Truck drivers need somewhere to hook their lashings on the transformer tank. Put four eyes under its rim, two at each round end, 36° to either side of the end's middle. That makes 1,600 a year.

The rim's flat underside is the datum; radii are from the centre of the end's curve. The tank's wall reaches out to 191 mm, and the nuts of the cover's bolts come in to 215 mm. Cooling ribs begin 45 mm below the rim, with a 6 mm rod lying on their upper ends. The eye has to stay between these and offer a clear opening of at least 40 × 25 mm.

Blocks at the base stop the 1,070 kg unit from sliding, so the lashings only hold it down. If the truck's bed drops away at 1.2 g, that takes 0.2 × 1,070 × 9.81 / 4 = 525 N on each eye, straight down.

The eyes stay on the tank outdoors for its whole life.

A bent rod is enough here: a U of 8 mm round S235, with both ends welded to the underside of the rim. It has no corners to chafe a strap, and it takes little of the 24 mm between the tank's wall and the nuts.

The legs stand 72 mm apart on their centre lines and the U is 34 mm deep, which leaves an opening 64 mm wide and 30 mm high. Its lowest point is 38 mm under the rim, 7 mm above the ribs and 1 mm higher than the rod on them. The bends have a radius of 26 mm on the centre line, gentle for this rod.

I check the bottom as a beam between the legs, without their help: 525 × 72 / 4 / 50.3 = 188 MPa, below the yield of 235. A 6 mm rod would see 446 MPa.

Bending bar needs no special tool, so it suits 1,600 a year. The loops are painted with the tank.

The part in FreeCAD (millimetres):

```python
"""Tie down loop."""

import math

import FreeCAD as App
import Part
from FreeCAD import Vector

TIE_DOWN_SPAN = 72
TIE_DOWN_DROP = 34
TIE_DOWN_BEND = 26
TIE_DOWN_D = 8


def tie_down_path():
    half = TIE_DOWN_SPAN / 2
    x = half - TIE_DOWN_BEND
    z = TIE_DOWN_BEND - TIE_DOWN_DROP
    d = TIE_DOWN_BEND * math.sqrt(0.5)
    return Part.Wire([
        Part.LineSegment(Vector(-half, 0, 0), Vector(-half, 0, z)).toShape(),
        Part.Arc(Vector(-half, 0, z), Vector(-x - d, 0, z - d), Vector(-x, 0, -TIE_DOWN_DROP)).toShape(),
        Part.LineSegment(Vector(-x, 0, -TIE_DOWN_DROP), Vector(x, 0, -TIE_DOWN_DROP)).toShape(),
        Part.Arc(Vector(x, 0, -TIE_DOWN_DROP), Vector(x + d, 0, z - d), Vector(half, 0, z)).toShape(),
        Part.LineSegment(Vector(half, 0, z), Vector(half, 0, 0)).toShape(),
    ])


def make_tie_down_loop():
    """Hangs under the rim and takes the lashings in transport.

    z = 0 is the rim's underside; the origin, midway between the legs, lies 206 mm from the centre of the end's curve, and y points along that radius.
    """
    start = Vector(-TIE_DOWN_SPAN / 2, 0, 0)
    section = Part.Wire(Part.Circle(start, Vector(0, 0, -1), TIE_DOWN_D / 2).toShape())
    return tie_down_path().makePipeShell([section], True, False)


result = make_tie_down_loop()
Part.show(result)
```
